Design the lower body of a 250 g camera quadcopter. It carries the battery and closes the craft from below. We need 100,000 a year.

Datum: the ground under the rotors' middle; x left, y to the tail, z up, in mm.

- Top shell: meets at z 29, rising to 39 at the nose; 64.6 wide. Screws from below at (±26.3, -71), (±26.5, -31.6), (±20.1, 17.8). Two more, at (±10, 46.9), tie it to the frame and are driven up through the belly's rear edge.
- Frame: rests at z 29.4, screwed from above at (±15, -62), (±20, 22.4).
- Battery: 32.5 wide, underside z 23, slides in from the tail, about 82 g. Its latch barb, 12 wide, drops to z 16.1 between y 38.5 and 43.
- Camera bracket: two 3.8 bosses at (±9, -77.2), tops at z 33. The camera's leads enter the belly's front at x -19; the servo's plug is 2.8 x 5.
- Nose bezel: screws along y at x ±8, z 41.5, y -90.
- Video board: underside z 20.6, screws at (9.8, -11.3), (-9.8, 19.3).
- Downward camera: 8.5 square, at (0, -42).
- Arms: undersides at z 27. Their inner links, 17 wide, turn about (±21.2, -47.8) and (±25.3, 41.7). Open, the front ones point 32° forward of sideways and the rear ones 37° rearward; all give way 45° further to the rear.

Moulds may have two slides at most.

Nearly everything here is screwed or lowered in vertically, so I mould the hull in ABS and draw it along z. No slide is needed. The lugs for the bezel's screws have slots open at the top instead of holes.

The belly lies at z 16 with a 1.1 mm wall and 4° of draft on its sides. Two rails, 1.1 mm thick, carry the battery at z 22.95. Their 30° ramps at the tail lead it in.

A window of 12.8 x 5.15 mm takes the latch barb and leaves 0.15 mm behind it, so the pack hardly moves once home.

The bracket's 3.8 mm bosses enter 4.0 mm sockets, which place the camera before its screws go in. A raised square locates the downward camera over a 5.2 mm window. Four slots under the video board let air in. Lips inside the waist line up the top shell.

The model, in FreeCAD:

```python
"""Hull."""

import math
import FreeCAD as App
import Part
from FreeCAD import Vector

WALL = 1.1
SHELL = 1.15  # top shell
DRAFT = 0.6
SKIN_DRAFT = 1
GAP = 0.1  # seams between mouldings
RUN = 0.2  # running play on a diameter
SCREW, SMALL_SCREW = 1.7, 1.4  # tapping screws
PILOT = {SCREW: 1.35, SMALL_SCREW: 1.1}
CLEAR = {SCREW: 1.9, SMALL_SCREW: 1.6}
HEAD_ROOM = {SCREW: 3.6, SMALL_SCREW: 3.0}
BOSS = {SCREW: 3.8, SMALL_SCREW: 3.2}
ROTOR_XY = 92
INNER_L, OUTER_L = 35, 48.5
FRONT_SWEEP = -32
ROOT_FOLD = 45  # an arm gives way rearward when it strikes something; the elbows fold it for packing
TILT_Z = 19
SEAM_Z, BELLY_Z, CHINE_Z = 29, 16, 21.2
WAIST_X, SHOULDER_X = 23.3, 32.3
NOSE_Y, TAIL_Y, BELLY_FRONT_Y = -95.8, 50.6, -73.5
EYE_CORNER = (30.5, -80.9)
NOSE_X = EYE_CORNER[0] + NOSE_Y - EYE_CORNER[1]
SHOULDER_FRONT_Y, SHOULDER_REAR_Y, WAIST_FRONT_Y, WAIST_REAR_Y = -66, -28, -12, 33.5
TAIL_X = 18.1
FLANK = [(SHOULDER_X, SHOULDER_FRONT_Y, 30), (SHOULDER_X, SHOULDER_REAR_Y, 3), (WAIST_X, WAIST_FRONT_Y, 2), (WAIST_X, WAIST_REAR_Y, 8), (TAIL_X, TAIL_Y + 0.3, 3)]
SEAM_LINE = [(-100, 39.2), (-93.3, 39.2), (-86.8, 34.2), (-81, 33.4), (SHOULDER_FRONT_Y, SEAM_Z)]
FLARE_Z = 27
CHIN_LINE = [(-100, 37.6), (-93.6, 36.4), (-87.4, 32.1), (-81, 31.2), (-73, 28.6), (SHOULDER_FRONT_Y, FLARE_Z)]
CHIN_RECESS = (15, -87.8, 0.8)  # over the camera: half width, rear end, depth
WING_FRONT_Y = 29.2
SHELL_SCREWS = [(26.3, -71, 30.5), (26.5, -31.6, 30.5), (20.1, 17.75, SEAM_Z - WALL)]  # x, y and seat
TAIL_SCREW = (10, 46.85, 47.5)  # ties the shell to the frame beside the rear roots: x, y and seat
BEZEL_SCREW, BEZEL_SEAT_Y = (8, 41.5), -90  # x and z
LINK_W = 17
LINK_Z0 = 27
HEEL_L = 9
EAR_Z0 = 29.4
BRACKET_BOSS = (9, -77.2)
BRACKET_BOSS_Z = 33
PACK_X = 16.25
PACK_Y0 = -27.2
PACK_Z0 = 23
MOUTH_Y, RAIL_RAMP = 49.3, 30  # where the tunnel ends, and the lead-in of its rails
LATCH_W = 12
BARB_Y, BARB_L = 43, 4.5
FRAME_SCREWS = [(15, -62), (20, 22.4)]
VIDEO_Y = 4
VIDEO_Z = 20.6
VIDEO_SCREWS = [(9.8, -11.3), (-9.8, 19.3)]
FLOW_Y, FLOW = -42, (8.5, 3.5, 5)  # downward camera
VIDEO_WIRE_Y = 5.5
CAMERA_WIRE_X = -19.05
CAMERA_WIRE_HOLE = (3.6, 6)


def polar(r, angle, about=(0, 0)):
    return about[0] + r * math.cos(math.radians(angle)), about[1] + r * math.sin(math.radians(angle))


def slope(angle):
    return math.tan(math.radians(angle))


def box(x0, x1, y0, y1, r=0):
    return [(x0, y0, r), (x1, y0, r), (x1, y1, r), (x0, y1, r)]


def centred(w, h, r=0, at=(0, 0)):
    return box(at[0] - w / 2, at[0] + w / 2, at[1] - h / 2, at[1] + h / 2, r)


def flipped(corners):
    return [(-c[0], *c[1:]) for c in reversed(corners)]


def both_sides(corners):
    """The corners of the +x side, and their mirror images."""
    return [*corners, *flipped(corners)]


def bends(corners):
    """Each corner (x, y, radius) of an outline, with the directions into and out of it."""
    spots = [Vector(c[0], c[1], 0) for c in corners]
    for k, c in enumerate(corners):
        yield spots[k], (spots[k] - spots[k - 1]).normalize(), (spots[(k + 1) % len(spots)] - spots[k]).normalize(), c[2] if len(c) > 2 else 0


def inset(corners, by):
    """An anticlockwise outline moved inward."""
    moved = []
    for spot, a, b, r in bends(corners):
        spot = spot + Vector(-a.y - b.y, a.x + b.x, 0) * (by / (1 + a.dot(b)))
        r = r and r - math.copysign(1, a.cross(b).z) * by
        moved.append((spot.x, spot.y, r if r > 0.25 else 0))
    return moved


def outline(corners, z):
    """A wire of lines and corner radii at height z."""
    up = Vector(0, 0, z)
    ends, arcs = [], []
    for spot, a, b, r in bends(corners):
        spot = spot + up
        turn = math.acos(max(-1, min(1, a.dot(b))))
        reach = r * math.tan(turn / 2)
        start, end = spot - a * reach, spot + b * reach
        ends.append((start, end))
        if r:
            middle = spot + (b - a).normalize() * (r * (1 / math.cos(turn / 2) - 1))
            arcs.append(Part.Arc(start, middle, end).toShape())
        else:
            arcs.append(None)
    edges = []
    for arc, before, after in zip(arcs, ends, ends[1:] + ends[:1]):
        if arc:
            edges.append(arc)
        if (before[1] - after[0]).Length > 1e-6:
            edges.append(Part.LineSegment(before[1], after[0]).toShape())
    return Part.Wire(edges)


def prism(corners, z0, z1, taper=0, plane=App.Placement()):
    """An outline at z0 extruded to z1, narrowing by the taper."""
    foot = outline(corners, z0)
    if taper:
        head = outline(inset(corners, abs(z1 - z0) * slope(taper)), z1)
        solid = Part.makeLoft([foot, head], True, True)
    else:
        solid = Part.Face(foot).extrude(Vector(0, 0, z1 - z0))
    solid.Placement = plane
    return solid


def posts(spots, d, z0, z1, taper=0):
    """Round bosses of diameter d at z0, narrowing toward z1."""
    height, way = abs(z1 - z0), Vector(0, 0, math.copysign(1, z1 - z0))
    if taper:
        return [Part.makeCone(d / 2, d / 2 - height * slope(taper), height, Vector(s[0], s[1], z0), way) for s in spots]
    return [Part.makeCylinder(d / 2, height, Vector(s[0], s[1], z0), way) for s in spots]


def pilots(spots, screw, z0, z1):
    """Pilot holes for tapping screws that enter at z0, with a lead-in."""
    return posts(spots, PILOT[screw], z0, z1) + posts(spots, screw + GAP, z0, z0 + math.copysign(0.3, z1 - z0), 45)


def root_of(sweep):
    """Root axis of a left arm."""
    return polar(-INNER_L - OUTER_L, sweep, (ROTOR_XY, math.copysign(ROTOR_XY, sweep)))


FRONT_ROOT = root_of(FRONT_SWEEP)
FRONT = App.Placement(Vector(0, 0, 0), App.Rotation(Vector(1, 0, 0), 90))  # sketches seen from the nose: x and z; depth is -y
SIDE = App.Placement(Vector(0, 0, 0), App.Rotation(Vector(1, 1, 1), 120))  # sketches seen from the left side: y and z; depth is x
OVER, TOP = 70, 60  # clear of everything; clear of the back


def under(line, lift=0):
    """All that lies under a line along the body."""
    line = [(y, z + lift) for y, z in [*line, (OVER, line[-1][1])]]
    return prism([(line[0][0], 0), (OVER, 0), *reversed(line)], -OVER, OVER, plane=SIDE)


def front_sweep():
    """The room that a front link swings through."""
    half, folded = LINK_W / 2 + 0.3, FRONT_SWEEP + ROOT_FOLD
    edge = lambda angle, side, along: polar(along, angle, polar(half, angle + 90 * side, FRONT_ROOT))
    return [edge(FRONT_SWEEP, -1, 0), edge(FRONT_SWEEP, -1, 30), edge(folded, 1, 30), edge(folded, 1, half * slope(ROOT_FOLD / 2)), edge(FRONT_SWEEP, 1, -HEEL_L)]


def paired(shape):
    return [shape, shape.mirror(Vector(0, 0, 0), Vector(1, 0, 0))]


BELLY = both_sides([(WAIST_X, BELLY_FRONT_Y, 4), *FLANK[-2:-1], (TAIL_X, MOUTH_Y)])
BELLY_DRAFT, CHINE_ANGLE = 4, 40


def tub(depth=0):
    """The belly, so deep under the skin."""
    chine = CHINE_Z + depth * slope(CHINE_ANGLE / 2)
    side = WAIST_X - depth - (SEAM_Z - chine) * slope(BELLY_DRAFT)
    bevel = [(side + 4 * slope(CHINE_ANGLE), chine + 4), (side - 8 * slope(CHINE_ANGLE), chine - 8), (OVER, chine - 8), (OVER, chine + 4)]
    belly = prism(inset(BELLY, depth), SEAM_Z, BELLY_Z + depth, BELLY_DRAFT)
    return belly.cut([prism(corners, -OVER, 100, plane=FRONT) for corners in (bevel, flipped(bevel))])


floor, sill = BELLY_Z + WALL, LINK_Z0 - 0.3
guide_x, rail_x, rail_z = PACK_X + 0.35, 14, PACK_Z0 - 0.05
flare = both_sides([(NOSE_X, NOSE_Y, 4), (*EYE_CORNER, 3), *FLANK[:2], (WAIST_X - 3.6, WAIST_FRONT_Y + 6.4)])
cups, frame = both_sides([BRACKET_BOSS]), both_sides(FRAME_SCREWS)

# Belly, with the flare that closes the nose and shoulders from below
part = prism(inset(flare, 0.05), BELLY_Z, OVER).common(under(SEAM_LINE).cut(under(CHIN_LINE)))
part = part.fuse(tub()).removeSplitter()
part = part.cut(prism(inset(flare, WALL), BELLY_Z, OVER).cut(under(CHIN_LINE, WALL)))
half, end, depth = CHIN_RECESS
recess = prism(box(-half - WALL, half + WALL, NOSE_Y + WALL / 2, end + WALL), BELLY_Z, OVER)
recess = recess.common(under(CHIN_LINE, WALL + depth)).cut(under(CHIN_LINE, WALL / 2))
part = part.fuse(recess).removeSplitter()
part = part.cut(prism(box(-half, half, NOSE_Y - 1, end), FLARE_Z, TOP, SKIN_DRAFT).common(under(CHIN_LINE, depth)))
part = part.cut(tub(WALL))
part = part.cut(prism(inset(BELLY, WALL), SEAM_Z, SEAM_Z + 5))
part = part.cut(prism(box(-guide_x, guide_x, MOUTH_Y - 2.4, OVER), floor, SEAM_Z, -DRAFT))  # the tunnel's mouth

# Bosses, rails and guides
inside = posts(frame, BOSS[SCREW], EAR_Z0, BELLY_Z, -DRAFT)
inside += posts(both_sides([SHELL_SCREWS[2]]), HEAD_ROOM[SCREW] + 2, SEAM_Z, BELLY_Z, -DRAFT)
inside += posts(VIDEO_SCREWS, BOSS[SMALL_SCREW], VIDEO_Z, BELLY_Z, -DRAFT)
ramp = under([(PACK_Y0 - 1, rail_z), (MOUTH_Y - 0.5 - (rail_z - floor) / slope(RAIL_RAMP), rail_z), (MOUTH_Y, floor - 0.5 * slope(RAIL_RAMP))])
inside += paired(prism(box(rail_x, rail_x + WALL, PACK_Y0, MOUTH_Y - RUN), rail_z, BELLY_Z, -DRAFT).common(ramp))
for y in (PACK_Y0 + 4, 2):
    inside += paired(prism(box(guide_x + 0.3, WAIST_X, y, y + WALL + GAP), SEAM_Z - GAP, BELLY_Z, -DRAFT))
inside.append(prism(centred(FLOW[0] + 2.7, FLOW[0] + 2.7, 1, (0, FLOW_Y)), floor + 2.5, BELLY_Z))
room = tub(WALL / 2).fuse(prism(inset(BELLY, SHELL + 0.15), SEAM_Z, OVER))
part = part.fuse(inside[0].fuse(inside[1:]).common(room)).removeSplitter()
part = part.cut(prism(centred(FLOW[0] + RUN, FLOW[0] + RUN, at=(0, FLOW_Y)), floor, floor + 4))
bosses = []
for x, y, seat in SHELL_SCREWS[:2]:
    bosses += posts(both_sides([(x, y)]), HEAD_ROOM[SCREW] + 2.1, seat + WALL, FLARE_Z, -DRAFT)
bosses += posts(cups, BOSS[SCREW] + 2.5, BRACKET_BOSS_Z + WALL, FLARE_Z, -DRAFT)
part = part.fuse([boss.cut(under(CHIN_LINE, WALL / 2)) for boss in bosses]).removeSplitter()

# Forked lugs for the bezel's screws
x, z = BEZEL_SCREW
lug = prism(box(x - 3, x + 3, BEZEL_SEAT_Y - WALL + 0.02, BEZEL_SEAT_Y - 0.02), z + 1.6, SEAM_Z, -0.5)
lug = lug.cut(prism(centred(CLEAR[SMALL_SCREW], 3, at=(x, BEZEL_SEAT_Y)), z - CLEAR[SMALL_SCREW] / 2, TOP, -SKIN_DRAFT))
lug = lug.cut(under(CHIN_LINE, depth + WALL / 2))
part = part.fuse(paired(lug)).removeSplitter()

# Lips that line up the top shell
lip = prism(box(WAIST_X - SHELL - GAP - WALL, WAIST_X - SHELL - GAP, WAIST_FRONT_Y + 4, 12), SEAM_Z + 1.2, BELLY_Z + 2, -DRAFT)
lip = lip.common(tub(WALL / 2).fuse(prism(inset(BELLY, SHELL + GAP), SEAM_Z, OVER)))
part = part.fuse(paired(lip)).removeSplitter()

# Room for the links, the pack and its latch
part = part.cut(paired(prism(front_sweep(), sill, SEAM_Z + 4)))
part = part.cut(prism(box(-OVER, OVER, WING_FRONT_Y - 0.3, OVER), sill, SEAM_Z + 1))
part = part.cut(prism(box(-LATCH_W / 2 - 0.4, LATCH_W / 2 + 0.4, BARB_Y - BARB_L - 0.5, BARB_Y + 0.15), BELLY_Z - 1, floor + 1))

# Screw holes, the downward camera's window, cable hole and air slots
for x, y, seat in SHELL_SCREWS:
    part = part.cut(posts(both_sides([(x, y)]), HEAD_ROOM[SCREW] - GAP, seat, BELLY_Z - 1 if y > 0 else FLARE_Z - 0.01, -DRAFT))
    part = part.cut(posts(both_sides([(x, y)]), CLEAR[SCREW], seat, seat + WALL))
part = part.cut(posts(cups, BOSS[SCREW] + RUN, BRACKET_BOSS_Z, FLARE_Z + 1.5, -DRAFT))
part = part.cut(posts(cups, CLEAR[SCREW], BRACKET_BOSS_Z, BRACKET_BOSS_Z + WALL))
part = part.cut(pilots(frame, SCREW, EAR_Z0, EAR_Z0 - 6.5))
part = part.cut(pilots(VIDEO_SCREWS, SMALL_SCREW, VIDEO_Z, VIDEO_Z - 3.8))
part = part.cut(posts([(0, FLOW_Y)], FLOW[2] + RUN, BELLY_Z, floor))
part = part.cut(paired(prism(box(TAIL_SCREW[0] - 1.6, TAIL_SCREW[0] + 1.6, TAIL_SCREW[1] - 1.6, OVER, 1.5), BELLY_Z - 1, floor + 1)))
part = part.cut(prism(centred(*CAMERA_WIRE_HOLE, at=(CAMERA_WIRE_X, BELLY_FRONT_Y + 1.6)), TILT_Z + 2.8, SEAM_Z + 5, -DRAFT))
part = part.cut(prism(box(rail_x - 1, rail_x + 2, VIDEO_WIRE_Y - 1.5, VIDEO_WIRE_Y + 1.5), floor + 2, rail_z + 1, -SKIN_DRAFT))
part = part.cut([prism(centred(1.4, 16, 0.6, (x, VIDEO_Y)), BELLY_Z, floor) for x in (-6, -2, 2, 6)])

result = part.removeSplitter()
Part.show(result)
```
